On the upright shaft of a walking toy, this part drives a yoke 3.2 mm either way and tilts a lifting ring by 9°, its high side toward the throw. From the ring's centre as datum: the ring is 3.5 mm thick, 18 mm across, with a 6.3 mm bore; the yoke's slot, 12.8 mm wide, lies 15.1 to 17.1 mm away; a plain bearing of 5.8 mm bore lies from 17.2 to 20.2 mm. An opposite piece beyond the ring needs a parallel slant and the opposite throw, and both are stacked before the 3 mm hexagon shaft is pushed in. The shaft runs right through one and ends 8.6 mm past the datum in the other. Neighbours leave 10.5 mm round the axis, but only 10 mm beside the yoke's slot, where a steel rail passes. Loads are 65 N on the slanted face at 9 mm radius and 0.1 N m, greased; 400,000 a year.

Stride and lift must keep step, so slanted face, eccentric and journal are one acetal moulding, and the opposite piece is the same moulding turned over.

- The disc is 20 mm across and 1.8 mm thick. Its face lies 1.85 mm from the datum, which leaves the ring 0.2 mm of play.
- The eccentric is 12.6 mm across at the yoke, 0.2 mm under the slot. It is cored to a wall of 1.3 to 1.6 mm, so it cools evenly.
- The hub ends in a 5.6 mm journal.
- Half of the hub's inner end stands 0.8 mm past the datum and half stops 0.8 mm short. Two cams interlock only with their throws opposed, so they are timed before the shaft arrives.
- The hexagon hole is 3.1 mm across flats near the datum. Beyond 8 mm it becomes a 3.6 mm round bore, which clears the shaft's 3.46 mm corners. Tapers lead the shaft in.

The mould parts in the slanted disc, so the hub narrows both ways from there, by 0.55° a side: down to the journal, and from 5.93 mm across within the disc to 5.86 mm at its inner tip. A single taper from tip to journal would widen between disc and tip, an undercut of up to 0.03 mm a side that wouldn't draw freely.

The model, in build123d:

```python
"""Cam. A slanted face cam with its eccentric; the upper one is the same piece, turned over, and the half laps of their hubs time them before the shaft goes in."""

import math
from build123d import *

WALL = 1.2
GAP = 0.2                   # running clearance of mouldings
DRAFT, SLIGHT = 0.7, 0.55       # on walls; on cores and ribs
HEX_HOLE = 3.1
LEAD_IN = 0.3
SIDE = Plane.XZ
DECK_Z = 59.6
BELLY = 18
TRACK = 3                   # height of the cams' bearings
FLOOR_Z = BELLY + WALL
CAM_Z = (FLOOR_Z + DECK_Z) / 2
TRACK_Z = FLOOR_Z + TRACK
THROW_E, ECCENTRIC, CAM_R, CAM_TILT, CAM_DISC, JOURNAL = 3.2, 12.6, 10, 9, 1.8, 5.6
WOBBLE_T = 3.5
CAM_LAP = 0.8
RAIL_Z = TRACK_Z + GAP / 2


def polar(radius, angle, centre=(0, 0)):
    return centre[0] + radius * math.cos(math.radians(angle)), centre[1] + radius * math.sin(math.radians(angle))


def tan(angle):
    return math.tan(math.radians(angle))


def oblong(centre, length, width, angle=0, radius=0):
    return [(*polar(v * width / 2, angle + 90, polar(u * length / 2, angle, centre)), radius) for u, v in ((-1, -1), (1, -1), (1, 1), (-1, 1))]


def hexagon(flats):
    return [polar(flats / math.sqrt(3), 60 * k) for k in range(6)]


def inset(points, by):
    """The outline moved inward; a point's third figure is its corner radius."""
    spots, moved = [Vector(*p[:2]) for p in points], []
    sense = math.copysign(1, sum(spots[k - 1].cross(p).Z for k, p in enumerate(spots)))
    for k, p in enumerate(spots):
        a, b = (p - spots[k - 1]).normalized(), (spots[(k + 1) % len(spots)] - p).normalized()
        q = p + Vector(0, 0, sense).cross(a + b) * (by / (1 + a.dot(b)))
        radius = points[k][2] if len(points[k]) > 2 else 0
        moved.append((q.X, q.Y, radius and max(radius - by * math.copysign(1, sense * a.cross(b).Z), 0.15)))
    return moved


def outline(points):
    """Lines through the points, with an arc where a point has a radius."""
    spots, corners = [Vector(*p[:2]) for p in points], []
    for k, p in enumerate(spots):
        a, b = (spots[k - 1] - p).normalized(), (spots[(k + 1) % len(spots)] - p).normalized()
        radius, half = points[k][2] if len(points[k]) > 2 else 0, math.radians(a.get_angle(b)) / 2
        corners.append([p + a * (radius / math.tan(half)), p + (a + b).normalized() * (radius / math.sin(half) - radius), p + b * (radius / math.tan(half))] if radius else [p])
    edges = []
    for k, corner in enumerate(corners):
        edges += [Edge.make_line(corners[k - 1][-1], corner[0]), *([Edge.make_three_point_arc(*corner)] if len(corner) > 1 else [])]
    return Wire(edges)


def prism(points, start, end, plane=Plane.XY, draft=0.0):
    """The outline extruded from start to end along the plane's normal, narrowing by the draft."""
    base = plane.offset(start) * outline(points)
    if not draft:
        return Solid.extrude(Face(base), plane.z_dir * (end - start))
    return Solid.make_loft([base, plane.offset(end) * outline(inset(points, abs(end - start) * tan(draft)))], ruled=True)


def turned(profile, at=(0, 0), plane=Plane.XY):
    """A profile of radius and height, revolved about the plane's normal."""
    return plane * (Pos(*at) * Solid.revolve(Face(Plane.XZ * outline(profile)), 360, Axis.Z))


def post(at, d, start, end, plane=Plane.XY, draft=0.0, tip=0.0):
    """A round post or hole, d across at its start, narrowing by the draft, with a chamfer at its end."""
    r, way = d / 2 - abs(end - start) * tan(draft), math.copysign(tip, end - start)
    return turned([(0, start), (d / 2, start), *([(r, end - way), (r - tip, end)] if tip else [(r, end)]), (0, end)], at, plane)


def cut(*shapes):
    add(list(shapes), mode=Mode.SUBTRACT)


def common(a, b):
    return Compound((a & b).solids())


def cam_plane(depth=0.0):
    """The slanted face of the lower cam, about the middle of the wobble ring."""
    return Plane((0, 0, 0), z_dir=(-tan(CAM_TILT), 0, 1)).offset(-(WOBBLE_T + GAP) / 2 - depth)


foot, end, hexagon_end = RAIL_Z - CAM_Z, FLOOR_Z + 0.4 - CAM_Z, -8
parting = -(WOBBLE_T + GAP + CAM_DISC) / 2      # within the disc; the hub narrows both ways from here
hub = JOURNAL + 2 * (parting - end) * tan(SLIGHT)
under = lambda depth: prism(oblong((0, 0), 60, 60), 0, -40, cam_plane(depth))
with BuildPart() as cam:
    add(common(post((0, 0), 2 * CAM_R, -10, 3), under(0)))
    cut(under(CAM_DISC))
    add(common(post((THROW_E, 0), ECCENTRIC - 2 * foot * tan(DRAFT), 0, foot, draft=DRAFT, tip=LEAD_IN), under(CAM_DISC / 2)))
    cut(common(post((THROW_E, 0), ECCENTRIC - 2.6, foot, 0, draft=DRAFT), under(CAM_DISC)))
    add([post((0, 0), hub, parting, end, draft=SLIGHT, tip=LEAD_IN), post((0, 0), hub, parting, CAM_LAP, draft=SLIGHT)])
    cut(prism([(0.05, -CAM_LAP), (0.1, 2 * CAM_LAP), (-JOURNAL, 2 * CAM_LAP), (-JOURNAL, -CAM_LAP)], -JOURNAL, JOURNAL, SIDE))
    cut(prism(hexagon(HEX_HOLE), 1, hexagon_end), post((0, 0), 3.6, hexagon_end, end - 1, draft=-SLIGHT), post((0, 0), 3.6, hexagon_end, hexagon_end + 0.6, draft=30))
    cut(post((0, 0), 3.7, 1, -CAM_LAP), post((0, 0), 3.7, -CAM_LAP, -CAM_LAP - 0.6, draft=35))

result = cam.part
```
